A carbon propeller sits on each of a drone's eight motors, and something has to hold it down without the fasteners biting into the carbon. The propeller's hub is 32 mm across and 4.2 mm thick, with four 3.4 mm holes on a 20 mm circle. It is centred on a 10 mm boss that stops 0.7 mm below the hub's top face. Under the hub the motor has four M3 threads, 6 mm deep, in line with the holes.

The propeller pulls upward with 74 N and takes up to 2.2 N m from the motor. It turns at 4,800 rpm, so the part must not upset the balance. Outdoors, wet at times; 1,200 a year.

Thrust tries to lift the propeller off its seat, so this part is the face it pulls against. A plain disc spreads four screw heads over the hub. At 30 mm across it covers nearly all of the 32 mm hub and leaves room for the heads, which reach 12.9 mm from the axis.

It is 2.5 mm thick. With 12 mm screws that leaves 12 − 4.2 − 2.5 = 5.3 mm in the 6 mm threads, so they hold well without bottoming. The boss ends below the hub's top, so the underside can be flat and still clamp the carbon alone.

Turned from 6061 bar, it is round and true, which suits the balance. The four 3.4 mm holes are evenly spaced for the same reason. A 0.8 mm chamfer takes the sharp edge off the top. The cap is then black anodised all over, because bare aluminium corrodes where it lies wet against carbon.

The model, in build123d:

```python
"""Propeller cap."""

import math
from build123d import *

ON_TOP = (Align.CENTER, Align.CENTER, Align.MIN)
CLEAR = {3: 3.4, 4: 4.5, 5: 5.5, 6: 6.6}  # ISO 273 medium
LEAD_IN = 0.4
PROP_PCD = 20
CAP_D, CAP_T = 30, 2.5


def polar(r, angle):
    return r * math.cos(math.radians(angle)), r * math.sin(math.radians(angle))


PROP_BOLTS = [polar(PROP_PCD / 2, 45 + 90 * k) for k in range(4)]

with BuildPart() as cap:
    Cylinder(CAP_D / 2, CAP_T, align=ON_TOP)
    chamfer(cap.edges().group_by(Axis.Z)[-1], 2 * LEAD_IN)
    with Locations(*PROP_BOLTS):
        Hole(CLEAR[3] / 2)

result = cap.part
```
